This part joins a robot arm's base joint to its pedestal and takes in the supply. From the centre of the pedestal's top, six M10 threads lie on a 218 mm circle at 30°, 90° and so on; two 8 mm dowels stand 10 mm proud on that circle at −60° and 120°. The joint's 178 mm g6 spigot enters 18 mm deep from a face 109 mm up. It has 24 radial M6 threads at mid-depth, the first at 7.5°, and a 4 mm key pin at 180°, 4.5 mm inside the face. At 0°, 54 mm up, a receptacle seats 95 mm from the axis, with a tail 35.6 mm across and 13 mm long and four M4 screws on a 48 mm circle. An earth lug needs an M4 thread inside. The arm tilts the part with 880 N·m, at peak 1404. Floors are wet; 800 are made a year.

A hollow body with bosses inside, 800 times a year, suits gravity die casting in A356. The bosses for receptacle and earth hang from the inner wall, so a sand core forms the room. Both ends are then turned and the holes drilled in a jig.

The base flares to 240 mm to take the bolt circle. At peak the worst bolt sees 2 x 1404 / (6 x 0.109) = 4.3 kN, which a 14 mm rim carries. Pockets of 18 mm let the 16 mm screw heads down to that rim.

At the receptacle's screws the wall would be only about 5 mm thick, too little for M4 threads in cast aluminium. A 58 mm boss, 13 mm deep, backs it.

One dowel has a round hole and the other a slot 12 mm long, so an error in their pitch cannot jam the foot. At the top, a 178 mm H7 bore with countersunk holes and a keyway takes the joint.

The part in build123d (millimetres):

```python
"""Foot."""

from types import SimpleNamespace as Sizes
from build123d import *

SHOULDER_H = 215  # pedestal's top to the shoulder's axis
GAP = 2  # between two links
LEAD_IN = 0.5
THREAD_PITCH = {3: 0.5, 4: 0.7, 5: 0.8, 6: 1, 8: 1.25, 10: 1.5}
TAP_DRILL = {3: 2.5, 4: 3.3, 5: 4.2, 6: 5, 8: 6.8, 10: 8.5}
CLEARANCE = {3: 3.4, 4: 4.5, 5: 5.5, 6: 6.6, 8: 9, 10: 11}
SUNK_HEAD, SUNK_BELOW = 2.24, 0.4  # head in diameters; its face under a round surface
DOWEL_L, DOWEL_SEAT = {4: 10, 6: 12, 8: 20}, {4: 7, 6: 7, 8: 10}  # ISO 2338: length, and the part of it in the first piece
BIG = Sizes(name="Large", r=97, bore=89, play=0.025, deep=18, wall=12, m=6, screw=20, count=24)
KEYWAY_W, KEYWAY_DEEP, KEYWAY_L, KEYWAY_CORNER = 4.02, 3.6, 7.5, 1.6
BAND_T = 2.5
GEAR_58 = Sizes(kind="cup gear set 58 in a two-row hollow unit built to order", ratio=120, rated=969, average=1547, peak=2236, tilt=1800, grams=(7500, 5100, 810),
                d=190, tapped=True, flange=11, pcd=175, count=24, m=6, screw=25, body=164, depth=4, nose=81,
                length=87, bore=40, shaft=50, out_d=170, out_l=55, out_pcd=135, out_m=8, out_screw=20, out_thread=10, dowel=6, in_d=70, in_l=8.6, in_pcd=61, in_m=4)
SPOT_FACE_DEEP = 1
SEAL_STEP = 1
ARM_DRIVE = Sizes(name="Arm", slots=24, poles=28, collar=5,
                  bearing=(40, 52, 7), shoulder=44, hub=38, flats=36.5, ring_seat=36, shaft_bore=33,
                  tube=30, tube_bore=22, tube_seat=27, tube_bearing=(25, 32, 4),
                  m=4, shield_screw=16, brake_h=17, brake_screw=25,
                  ring_d=48, reader_d=62, reader_pcd=56, pillar=32, pillar_pcd=122, pillar_angles=(270,), board_r=68, board_hole=32)
LARGE_DRIVE = Sizes(**vars(ARM_DRIVE), stator=150, air=116, rotor_bore=98, rim=3, winding=7.5, shield_r=85, shield_pcd=161,
                    brake_nm=17, brake_d=112, brake_pcd=102, brake_grams=(860, 125))
MAGNET_OVER = 2
SHIELD_T = 8
BEARING_PROUD = 1.5
BRAKE_RECESS = 2.5
MAGNET_RING_T = 4
END_FLOAT = 0.8
READER_H = 2 * MAGNET_RING_T + 3 * END_FLOAT
HEAVY_BUS = Sizes(plugs=("Mega-Fit 2x4", "Micro-Fit 2x2"), pairs=4, wire="AWG14", d=8.5)
REGISTER_WALL = 3


def joint_size(**sizes):
    """Heights in a joint, from the axis of its branch toward its cap."""
    j = Sizes(**sizes)
    j.seat = j.gear.nose - j.mouth
    j.input = j.gear.length - j.mouth
    j.rotor_z = j.input + j.drive.collar
    j.stack_z = j.rotor_z + MAGNET_OVER
    j.hub = j.drive.collar + j.stack + 2 * MAGNET_OVER
    j.shield_z = j.stack_z + j.stack + j.drive.winding + 2
    j.bearing_z = j.shield_z - BEARING_PROUD
    j.brake_z = j.shield_z + SHIELD_T
    j.brake_top = j.brake_z + j.drive.brake_h
    j.reader_z = j.brake_top - BRAKE_RECESS
    j.motor_ring_z = j.reader_z + END_FLOAT
    j.output_ring_z = j.motor_ring_z + MAGNET_RING_T + END_FLOAT
    j.cover_z = j.reader_z + READER_H
    j.board_z = j.brake_z + j.drive.pillar
    j.tube_l = j.mouth + j.web + j.cover_z + j.drive.tube_bearing[2]
    j.mouth_r = j.gear.d / 2 + 0.5
    j.seal_r, j.seal_w = j.mouth_r + SEAL_STEP, j.land - 2
    j.register_r = j.r - REGISTER_WALL
    j.gear_thread = j.gear.screw - j.gear.flange + 2
    j.gear_heads = j.seat + (j.gear.flange if j.gear.tapped else -j.gear.flange)
    j.shelf = j.gear_heads + SPOT_FACE_DEEP if j.gear.tapped else j.seat + j.gear_thread + 6
    return j


LARGE = joint_size(name="Large", r=100, wall=6, mouth=104, top=104, cap=126, ring=84, branch=121, blend=4, socket=BIG, spigot=BIG, collar=91.5, land=8, web=12,
                   gear=GEAR_58, drive=LARGE_DRIVE, stack=35, motor_nm=11.6, amps=56, milliohms=40, awg=14, motor_grams=(1225, 840, 815), hub_screw=50, rated=GEAR_58.rated, peak=1404, speed=120, bus=HEAVY_BUS)
FOOT_R, FOOT_RIM, FOOT_FLARE = 120, 14, 55
FOOT_H = SHOULDER_H - LARGE.mouth - GAP
FOOT_PCD, FOOT_BOLTS, FOOT_POCKET, FOOT_DOWEL, FOOT_DOWEL_ANGLE = 218, 6, 18, 8, -60
FOOT_SLOT = 12, 8.02  # takes the second dowel, whatever the error of their pitch
INLET_Z = 54
INLET_X = 95
INLET_FACE = 60
INLET_PCD = 48
INLET_BORE, INLET_TAIL, INLET_BOSS, INLET_SCREW_THREAD = 36, 13, 58, 9  # a boss inside the wall takes its tail and screws
EARTH_ANGLE, EARTH_R, EARTH_Z = 60, 80, 40
DOWN = (Align.CENTER, Align.CENTER, Align.MAX)


def section(*corners):
    """Half section through corners (r, z). A third figure chamfers that corner; a negative one rounds it."""
    with BuildSketch(Plane.XZ) as half:
        Polygon(*[corner[:2] for corner in corners], align=None)
        for r, z, size in (corner for corner in corners if len(corner) == 3):
            vertex = half.vertices().sort_by_distance((r, z, 0))[0]
            chamfer(vertex, size) if size > 0 else fillet(vertex, -size)
    return half.sketch


def circle_of(pcd, count, z=0, start=0, flip=False):
    """Places on a bolt circle; their z points up, or down if flipped."""
    return [Rot(0, 0, start + 360 * k / count) * Pos(pcd / 2, 0, z) * Rot(180 * flip, 0, 0) for k in range(count)]


def radial(angle, r, z):
    """A place on a round wall; its z points outward."""
    return Rot(0, 0, angle) * Pos(r, 0, z) * Rot(0, 90, 0)


def coupling_screws(c, r):
    """Places of a coupling's screws, from the socket's face, whose z points out of the socket."""
    return [radial(360 * (k + 0.5) / c.count, r, -c.deep / 2) for k in range(c.count)]


def drill(places, d, depth):
    with Locations(*places):
        Cylinder(d / 2, depth, align=DOWN, mode=Mode.SUBTRACT)


def tap(places, m, depth):
    """Blind threads, drilled two pitches deeper."""
    drill(places, m, depth)
    drill(places, TAP_DRILL[m], depth + 2 * THREAD_PITCH[m])


def countersink(places, m, depth, below=0):
    rim, hole, over = SUNK_HEAD * m / 2 + below, CLEARANCE[m] / 2, 1
    with BuildPart(mode=Mode.PRIVATE) as cutter:
        revolve(section((0, over), (rim + over, over), (hole, hole - rim), (hole, -depth), (0, -depth)), Axis.Z)
    add([place * cutter.part for place in places], mode=Mode.SUBTRACT)


def socket_holes(c, face):
    countersink([face * p for p in coupling_screws(c, c.r)], c.m, c.r - c.bore + 1, SUNK_BELOW)
    with BuildSketch(mode=Mode.PRIVATE) as keyway:
        RectangleRounded(2 * KEYWAY_DEEP, KEYWAY_W, KEYWAY_CORNER)
    extrude(face * Pos(-c.bore, 0, 0) * keyway.sketch, amount=-KEYWAY_L, mode=Mode.SUBTRACT)


def dowel_room(d):
    """Depth of the blind hole that shuts a dowel in."""
    return DOWEL_L[d] - DOWEL_SEAT[d] + 0.5


FOOT_ROOM = (93, 90.5)  # radius at the bottom and under the socket


def foot_bolts(z):
    return circle_of(FOOT_PCD, FOOT_BOLTS, z, 30)


def foot_dowels(z):
    return circle_of(FOOT_PCD, 2, z, FOOT_DOWEL_ANGLE)


def foot_section():
    neck, step = BIG.r + BAND_T, FOOT_H - BIG.deep + 1
    return section((FOOT_ROOM[0], 0), (FOOT_R, 0, LEAD_IN), (FOOT_R, FOOT_RIM, -4), (neck, FOOT_FLARE, -60), (neck, step), (BIG.r, step), (BIG.r, FOOT_H),
                   (BIG.bore, FOOT_H, LEAD_IN), (BIG.bore, step - 3), (FOOT_ROOM[1], step - 4.5, -2))


def earth_boss():
    with BuildPart() as boss:
        with BuildSketch(Plane.XY.offset(EARTH_Z)):
            with PolarLocations(EARTH_R + 5, 1, EARTH_ANGLE):
                SlotCenterToCenter(10, 14)
        extrude(amount=-12)
    return boss.part


def inlet_boss():
    with BuildPart() as boss:
        with BuildSketch(radial(0, INLET_X, INLET_Z)):
            Circle(INLET_BOSS / 2)
        extrude(amount=-INLET_TAIL)
    return boss.part


def inlet_screws(z=0):
    return circle_of(INLET_PCD, 4, z, 45)


with BuildPart() as part:
    revolve(foot_section(), Axis.Z)
    add([earth_boss(), inlet_boss()])
    tap(circle_of(2 * EARTH_R, 1, EARTH_Z, EARTH_ANGLE), 4, 8)
    socket_holes(BIG, Pos(0, 0, FOOT_H))
    drill(foot_bolts(FOOT_H), FOOT_POCKET, FOOT_H - FOOT_RIM)
    drill(foot_bolts(FOOT_RIM), CLEARANCE[10], FOOT_RIM)
    drill(foot_dowels(FOOT_FLARE)[:1], FOOT_DOWEL, FOOT_FLARE)
    with BuildSketch(foot_dowels(0)[1]):
        SlotOverall(*FOOT_SLOT)
    extrude(amount=dowel_room(FOOT_DOWEL), mode=Mode.SUBTRACT)
    drill([radial(0, FOOT_R, INLET_Z)], INLET_FACE, FOOT_R - INLET_X)
    drill([radial(0, INLET_X, INLET_Z)], INLET_BORE, INLET_TAIL)
    tap([radial(0, INLET_X, INLET_Z) * p for p in inlet_screws()], 4, INLET_SCREW_THREAD)

result = part.part
```
